Each pole of a 600 V indoor circuit breaker needs a conductor from its fixed contact, through the rear panel, to the plug-in contact behind.

- Datum: the panel's front face, on the conductor's axis.
- Front: it ends in an upright slot of the contact head, 25.5 mm wide. Its floor is 20 mm in front of the datum, its mouth 14 mm.
- An insulating sleeve surrounds it up to 50 mm behind, narrowing to 25.7 × 51.1 mm.
- A brace with a window of 26.4 × 51.8 mm holds it from 170 to 183 mm.
- Rear: the plug-in contact's frame seats on its end at 240 mm. Two M6 screws, 12 mm above and below the axis, reach 12.8 mm in. Sprung fingers grip its sides, 25.4 mm apart, about 28 to 36 mm from the end.
- Current: 1600 A continuous, 97 kA fault peak. The neighbouring poles are 152.4 mm away.
- 1,200 a year.

At 1600 A the section comes first. Copper busbar of 25.4 × 50.8 mm has 1,290 mm², so it runs at 1600/1290 = 1.24 A/mm². It also fits the sleeve, the brace and the fingers' grip with its sides left as rolled.

The bar is therefore only sawn to 260 mm, drilled and tapped. Its front end enters the head's slot by 6 mm, where it is brazed on three faces. The rear end has two M6 threads, 18 mm deep, which leave 5 mm beyond the screws' tips. The stud is silvered, so that the fingers do not press on copper oxide.

A fault pushes neighbouring studs apart with 2×10⁻⁷ × 97,000²/0.1524 = 12.3 kN per metre. The sleeve leaves 0.15 mm on each side and the brace 0.5 mm, so the stud bends from the head's slot before either holds it. On the 254 mm behind the slot's mouth this makes 12.3 × 254²/2 = 397,000 N mm, and 397,000/5,462 = 73 MPa. Copper that brazing has softened yields at about 70 MPa, so as drawn a full fault can leave the stud bent.

Insulating shims must therefore fill the gap on each side of the stud in the brace's window. The longest free span is then the 184 mm from the slot's mouth to the brace: 12.3 × 184²/8 = 52,100 N mm, and 52,100/5,462 = 9.5 MPa. Softened copper bears that.

The model, in build123d:

```python
"""Upper stud."""

import math
from build123d import *

def span(size, middle=0):
    return (middle - size / 2, middle + size / 2)


SIDES = (-1, 1)
STUD_T = 25.4
STUD_H = 50.8
STUD_END = 240
UPPER_NOSE = -20
CLUSTER_SCREW_Z = 12


def yz(x, at=(0, 0, 0)):
    return Plane((x - at[0], -at[1], -at[2]), x_dir=(0, 1, 0), z_dir=(1, 0, 0))


def xz(y, at=(0, 0, 0)):
    """Seen from the front; it extrudes toward the front."""
    return Plane((-at[0], y - at[1], -at[2]), x_dir=(1, 0, 0), z_dir=(0, -1, 0))


def outline(plane, points):
    """A closed outline; a point's third value is the radius of that corner."""
    if sum(a[0] * b[1] - a[1] * b[0] for a, b in zip(points, [*points[1:], points[0]])) < 0:
        points = points[::-1]
    corners = []
    for before, here, after in zip([points[-1], *points], points, [*points[1:], points[0]]):
        p = Vector(here[:2])
        if len(here) < 3 or not here[2]:
            corners.append([p])
            continue
        a, b = (Vector(before[:2]) - p).normalized(), (Vector(after[:2]) - p).normalized()
        half = math.acos(a.dot(b)) / 2
        leg = here[2] / math.tan(half)
        corners.append([p + a * leg, p + (a + b).normalized() * (here[2] / math.sin(half) - here[2]), p + b * leg])
    edges = []
    for here, after in zip(corners, [*corners[1:], corners[0]]):
        if len(here) == 3:
            edges.append(Edge.make_three_point_arc(*here))
        if (after[0] - here[-1]).length > 1e-6:
            edges.append(Edge.make_line(here[-1], after[0]))
    return plane * Face(Wire(edges))


def oblong(plane, u, v, radius=0):
    return outline(plane, [(u[0], v[0], radius), (u[1], v[0], radius), (u[1], v[1], radius), (u[0], v[1], radius)])


def disc(plane, d, at=(0, 0)):
    return plane * Pos(*at) * Face(Wire.make_circle(d / 2))


def cut(sketch, depth, **options):
    extrude(sketch, depth, mode=Mode.SUBTRACT, **options)


def drill(plane, d, points, depth):
    cut([disc(plane, d, point) for point in points], depth)


def cluster_holes():
    drill(xz(STUD_END), 6, [(0, s * CLUSTER_SCREW_Z) for s in SIDES], 18)


with BuildPart() as stud:
    extrude(oblong(yz(-STUD_T / 2), (UPPER_NOSE, STUD_END), span(STUD_H)), STUD_T)
    cluster_holes()

result = stud.part
```
